Therapists lock a sliding shin pad by turning a clamp screw through 60 degrees with a flat steel arm, and that arm needs a comfortable hand piece. Measured from the screw's axis, the arm runs out to 142 mm with a round end; it is 16 mm wide and 5 mm thick, with 4 mm holes at 104 and 130 mm. Below its underside there are 14 mm of free room. Turning takes about 4 N m, so the hand pushes with some 32 N at 125 mm, many times a day and indoors. The shop needs 60 a year.

At 60 a year a mould is hard to justify, and the shape has a pocket underneath, so I print it in PA12 powder and dye it black.

The piece sits astride the arm from 61 to 150 mm. Its pocket is 16.6 mm wide, 0.3 mm clear on each side, and two cheeks 2.2 mm thick reach 12 mm down from the arm's top. The screws have 0.25 mm on each side in the arm's 4 mm holes, slightly less than the cheeks, so if the piece shifts they meet the steel first and take the turning force as well as holding the piece down. 32 N is little for two 3.5 mm screws, and the cheeks keep the piece from twisting on the arm and back the screws up if they work loose. The cheeks end 7 mm below the arm, which hides the screw heads and stays inside the free room.

Two 3.5 mm tapping screws come from below into 2.8 mm holes, 13 mm deep. The back rises towards the outer end, where the hand has most leverage, in wide curves. Width is 21 mm, and the side edges are rounded by 1.2 mm.

The part in CadQuery (millimetres):

```python
"""Paddle. Sits astride its arm."""

import cadquery as cq

PADDLE_ARM = (150, 16, 5)
PADDLE_OUTLINE, PADDLE_W, PADDLE_SCREWS = ((61, -12), (146, -12), (150, 21), (124, 29), (88, 17), (61, 2)), 21, (104, 130)

paddle = cq.Workplane("XZ").polyline(PADDLE_OUTLINE).close().extrude(PADDLE_W / 2, both=True)
for (x, z), radius in zip(PADDLE_OUTLINE, (3, 3, 6, 30, 60, 6)):
    paddle = paddle.edges(cq.selectors.NearestToPointSelector((x, 0, z))).fillet(radius)
paddle = paddle.faces("|Y").edges().fillet(1.2)

slot = (
    cq.Workplane("XY")
    .center(PADDLE_ARM[0] / 2 - PADDLE_ARM[1] / 2, 0)
    .slot2D(PADDLE_ARM[0] + 0.6, PADDLE_ARM[1] + 0.6)
    .extrude(PADDLE_OUTLINE[0][1])
)
screws = cq.Workplane("XY").pushPoints([(x, 0) for x in PADDLE_SCREWS]).circle(2.8 / 2).extrude(13)

result = paddle.cut(slot).cut(screws)
```
